Job: close the electronics compartment under a small quadcopter, and carry what is in it. 2,000 a year.

Datum is the compartment's centre, x lengthwise, y across. The cover hangs from eight hexagon spacers, tapped M3 and 5.5 mm across flats, at (±52.1, ±22.4) and (±40.7, ±27.6). On its upper face sit a power board with M3 holes on a 30.5 mm square about the centre, and four speed controllers, 25 × 20 mm, centred at (±35.5, ±10.5). Each controller stands on a foam strip 23 × 6 mm, long side along x. They run warm and need air from below. All this weighs about 0.05 kg, so a 10 g landing makes 5 N. The upper face is 10 mm above the floor, and screw heads 1.7 mm high hang below the cover.

The load is small and floor clearance is short, so I want a thin, stiff, insulating sheet: phenolic laminate, 1.5 mm, routed. Spread over the 81 mm between the inner spacers, 5 N gives about 51 N mm. Through two board holes 39.6 mm of width remains, hence 51 / (39.6 × 1.5² / 6) = 3.4 MPa. The cover's underside is 8.5 mm above the floor, and the screw heads still clear it by almost 7 mm.

The outline is 114 mm long. It is 46 mm wide along the middle and spreads to 65 mm for the spacers at y = ±27.6, with all corners rounded to 3 mm. Two of these ears run on to x = 20 and have a spare M3 hole each.

For cooling, each controller has two 18 × 3 mm slots, one on either side of its foam strip and 0.5 mm clear of it. The strip keeps its whole glued face, and air reaches the controller's underside.

CAD program (OpenSCAD, mm):

```openscad
// Bottom cover.

$fn = 96;

SIDES = [-1, 1];
MOTOR_X = 81;
MOTOR_Y = 101;
SWEEP = 25;  // of each arm, from the cross direction
CORNERS = [[-1, -1], [-1, 1], [1, 1], [1, -1]];  // rotors 1 to 4; 1 and 3 turn clockwise
M3_CLEAR = 3.2;
COVER_T = 1.5;
ARM_BOLTS = [[-83.5, 7], [-83.5, -5.5]];
COVER_END = 57;
COVER_HALF = 23;
COVER_R = 3;
EAR_X = 20;
EAR_HALF = 32.5;
EAR_HOLE = [24, 28.5];
COVER_LOBE_X = 36.5;
COVER_LOBE_END = 45;
COVER_CORNER_Y = 25;
VENT = [18, 3];
VENT_X = 34;
PAD_T = 1;
ESC_Y = 10.5;
ESC_PAD = [23, 6];
POWER_HOLES = 30.5;

// A place on the arm of that corner.
function on_arm(corner, u, v) = [
    corner[0] * (MOTOR_X + u * sin(SWEEP) + v * cos(SWEEP)),
    corner[1] * (MOTOR_Y + u * cos(SWEEP) - v * sin(SWEEP))
];

// An outline that is symmetric about the x axis, from its far half.
function both_sides(half) = concat(
    half,
    [for (i = [len(half) - 1 : -1 : 0]) if (half[i][1] != 0) [half[i][0], -half[i][1]]]
);

BOLTS = [for (c = CORNERS, b = ARM_BOLTS) on_arm(c, b[0], b[1])];
POWER_SCREWS = [for (c = CORNERS) c * POWER_HOLES / 2];

half = [
    [-COVER_END, COVER_CORNER_Y], [-COVER_LOBE_END, EAR_HALF],
    [-COVER_LOBE_X, EAR_HALF], [-COVER_LOBE_X, COVER_HALF],
    [EAR_X, COVER_HALF], [EAR_X, EAR_HALF],
    [COVER_LOBE_END, EAR_HALF], [COVER_END, COVER_CORNER_Y]
];

// Rounds the inner and outer corners of an outline.
module rounded(r) {
    offset(r = r) offset(r = -2 * r) offset(delta = r) children();
}

module slot(size) {
    hull()
        for (i = SIDES)
            translate([i * (size[0] - size[1]) / 2, 0])
                circle(d = size[1]);
}

module plan() {
    difference() {
        rounded(COVER_R) polygon(both_sides(half));

        // air for the speed controllers
        for (c = CORNERS, k = SIDES)
            translate([c[0] * VENT_X, c[1] * (ESC_Y + k * (ESC_PAD[1] + VENT[1] + PAD_T) / 2)])
                slot(VENT);

        for (p = concat(BOLTS, POWER_SCREWS, both_sides([EAR_HOLE])))
            translate(p) circle(d = M3_CLEAR);
    }
}

linear_extrude(height = COVER_T) plan();
```
